- A bar across the top of a drone's battery tray, between two neighbouring packs.
- Datum: the tray's centre line. The side rails are 20 × 20 mm steel box tube, with inner faces 167 mm to each side.
- Packs: 17 kg each, 120 mm wide, at a pitch of 146 mm, lifted in and out past the bar by hand.
- Hand-tightened M8 levers in the rails press on both ends of every pack and push the rails apart. Allow 2 kN of pull in each bar.
- In a hard stop a pack may lean on the bar with 500 N.
- Volume: 150 a year.
- Open to rain.

The bar is first a tie: it stops the levers from spreading the rails. It also keeps the packs apart. Box tube does both, and 20 × 20 × 1.2 mm S355 matches the height of the rails and welds to them all round.

The pull of 2 kN on 90 mm² is 22 MPa. A pack leaning on it with 500 N, spread along the bar, adds 21 N m, or 39 MPa. A solid bar would only add mass.

The gap between packs is 26 mm, so a 20 mm tube leaves 3 mm on each side for lifting them past. The length is 334 mm, sawn square at both ends to butt against the rails.

The part in build123d (millimetres):

```python
"""Tray divider."""

import math
from collections import namedtuple
from build123d import *

TRAY = (20, 20, 1.2)
TRAY_X = 177


def sin(degrees):
    return math.sin(math.radians(degrees))


def cos(degrees):
    return math.cos(math.radians(degrees))


def drilled(holes):
    """The room that holes take, for subtracting."""
    return [Solid.make_cylinder(h.d / 2, h.depth, Plane(Vector(h.at), z_dir=Vector(h.along))) for h in holes]


Tube = namedtuple("Tube", "section length holes mitres start", defaults=[(), (0, 0), 0])
TRAY_DIVIDER_TUBE = Tube(TRAY, TRAY_X - TRAY[0] / 2, (), (0, 0), TRAY[0] / 2 - TRAY_X)
tube = TRAY_DIVIDER_TUBE

*size, wall = tube.section
with BuildPart() as piece:
    with BuildSketch(Plane.YZ.offset(tube.start - size[0])):
        if len(size) == 1:
            Circle(size[0] / 2)
            Circle(size[0] / 2 - wall, mode=Mode.SUBTRACT)
        else:
            Rectangle(*size)
            Rectangle(size[0] - 2 * wall, size[1] - 2 * wall, mode=Mode.SUBTRACT)
    extrude(amount=tube.length - tube.start + 2 * size[0])
    for at, mitre, keep in zip((tube.start, tube.length), tube.mitres, (Keep.TOP, Keep.BOTTOM)):
        split(bisect_by=Plane((at, 0, 0), z_dir=(cos(mitre), -sin(mitre), 0)), keep=keep)
    for hole in drilled(tube.holes):
        add(hole, mode=Mode.SUBTRACT)

result = piece.part
```
